Two identical halves, one turned over about the tube's axis, close round a drone's 22 mm arm tube, and each carries a light plastic cover. With x along the tube and z from its axis, the tube ends at x = 35 and has a 5 mm hole through its 0.75 mm wall at x = 21 on each half's side; the cover's rim lies at z = 17, with pilots for 2.2 mm tapping screws at x = 27, y = ±8.2. Three 2.8 mm motor wires run along the tube under the cover within y = ±4.3, and uneven ground can push the cover's outer end toward the tube with 87 N. The yearly need is 24,000 halves.

The halves must grip without turning or sliding. They stand 0.6 mm apart, so two screws draw them onto the tube, and a 4.9 mm peg in each bore enters the hole in the tube's wall.

Because both halves are one piece, each has a low open ear and a tall ear with a 1.8 mm pilot. Turned over, each ear meets its opposite. A 9.5 mm tapping screw enters the tall ear by about 6.4 mm; the last 1.8 mm is its point, so about 4.6 mm of full thread holds.

Two bosses rise to the cover. Their screws go in from the tube's side through 4.6 mm counterbores, so the cover is fitted first and the tube then shuts the screws in. About 9 mm stays open between the bosses for the wires. Two small props beside them support the cover's outer end when the ground pushes on it.

The part is injection moulded in glass-filled nylon, with a 1.5 mm wall round the tube, and needs no slide.

The part in CadQuery (millimetres):

```python
"""Shell collar. Half of the clamp that carries the two shells. One ear is open, the other takes the opposite half's screw."""

import math
import cadquery as cq

ST22_CLEAR = 2.4
ST22_PILOT = 1.8
DRAFT = 1
PEG_HOLE = 5
PEG_PLAY = 0.1
TUBE_D = 22
TUBE_BORE = 20.5
SHELL_RIM = 17
SHELL_POST = (27, 8.2)
COLLAR_FROM, COLLAR_TO, COLLAR_WALL, COLLAR_GAP = 16, 34, 1.5, 0.6
COLLAR_EAR, COLLAR_EAR_D, COLLAR_EAR_H, COLLAR_FLANGE = (31, 14.6), 6, {1: 2.8, -1: 7}, (14.5, 2.3)  # the open ear is low, the threaded one tall
COLLAR_BOSS, COLLAR_BORE, COLLAR_FLOOR = 7.2, 4.6, 1.6
COLLAR_PEG_X = 21


def slope(height, angle=DRAFT):
    return height * math.tan(math.radians(angle))


def peg():
    """Stands in a bore along x, and enters the hole in the tube's upper wall, ending 0.05 mm short of the wall's inner face."""
    r = (PEG_HOLE - PEG_PLAY) / 2
    stub = cq.Solid.makeCone(r - slope(2, 5), r, 2, cq.Vector(0, 0, TUBE_D / 2 + 0.1 - 2))
    bore = cq.Workplane("YZ").circle(TUBE_BORE / 2 + 0.05).extrude(TUBE_D / 2, both=True)
    return cq.Workplane(obj=stub).cut(bore)


split_z, outer, (flange_w, flange_h) = COLLAR_GAP / 2, TUBE_D / 2 + COLLAR_WALL, COLLAR_FLANGE
(x, y), middle = SHELL_POST, (COLLAR_FROM + COLLAR_TO) / 2

block = (
    cq.Workplane("XY", origin=(middle, 0, split_z))
    .rect(COLLAR_TO - COLLAR_FROM, 2 * outer + 2)
    .extrude(outer, taper=DRAFT)
)
flange = (
    cq.Workplane("XY", origin=((COLLAR_FROM + COLLAR_EAR[0]) / 2, 0, split_z))
    .rect(COLLAR_EAR[0] - COLLAR_FROM, 2 * flange_w)
    .extrude(flange_h - split_z, taper=DRAFT)
)
collar = (
    cq.Workplane("YZ", origin=(middle, 0, 0))
    .circle(outer)
    .extrude((COLLAR_TO - COLLAR_FROM + 1) / 2, both=True)
    .intersect(block)
    .union(flange)
)

for side in (1, -1):
    ear = cq.Solid.makeCone(
        COLLAR_EAR_D / 2,
        COLLAR_EAR_D / 2 - slope(COLLAR_EAR_H[side]),
        COLLAR_EAR_H[side] - split_z,
        cq.Vector(COLLAR_EAR[0], side * COLLAR_EAR[1], split_z),
    )
    boss = cq.Solid.makeCone(
        COLLAR_BOSS / 2 + slope(14), COLLAR_BOSS / 2, 14, cq.Vector(x, side * y, SHELL_RIM - 14)
    )
    # props the shell's nose
    prop = (
        cq.Workplane("XY", origin=(COLLAR_TO - 2.9, side * 5.6, SHELL_RIM - 8))
        .rect(5 + 2 * slope(8), 1.2 + 2 * slope(8))
        .extrude(8, taper=DRAFT)
    )
    collar = collar.union(ear).union(boss).union(prop)

tube = cq.Workplane("YZ", origin=(middle, 0, 0)).circle(TUBE_D / 2).extrude(COLLAR_TO, both=True)
collar = collar.cut(tube).union(peg().translate((COLLAR_PEG_X, 0, 0)))

for side, d in ((1, ST22_CLEAR), (-1, ST22_PILOT)):
    ear_hole = (
        cq.Workplane("XY", origin=(COLLAR_EAR[0], side * COLLAR_EAR[1], 0))
        .circle(d / 2)
        .extrude(COLLAR_EAR_H[side])
    )
    bore = cq.Solid.makeCone(
        COLLAR_BORE / 2 + slope(14, 0.6),
        COLLAR_BORE / 2,
        14,
        cq.Vector(x, side * y, SHELL_RIM - COLLAR_FLOOR - 14),
    )
    screw_hole = (
        cq.Workplane("XY", origin=(x, side * y, SHELL_RIM - COLLAR_FLOOR))
        .circle(ST22_CLEAR / 2)
        .extrude(COLLAR_FLOOR)
    )
    collar = collar.cut(ear_hole).cut(bore).cut(screw_hole)

result = collar
```
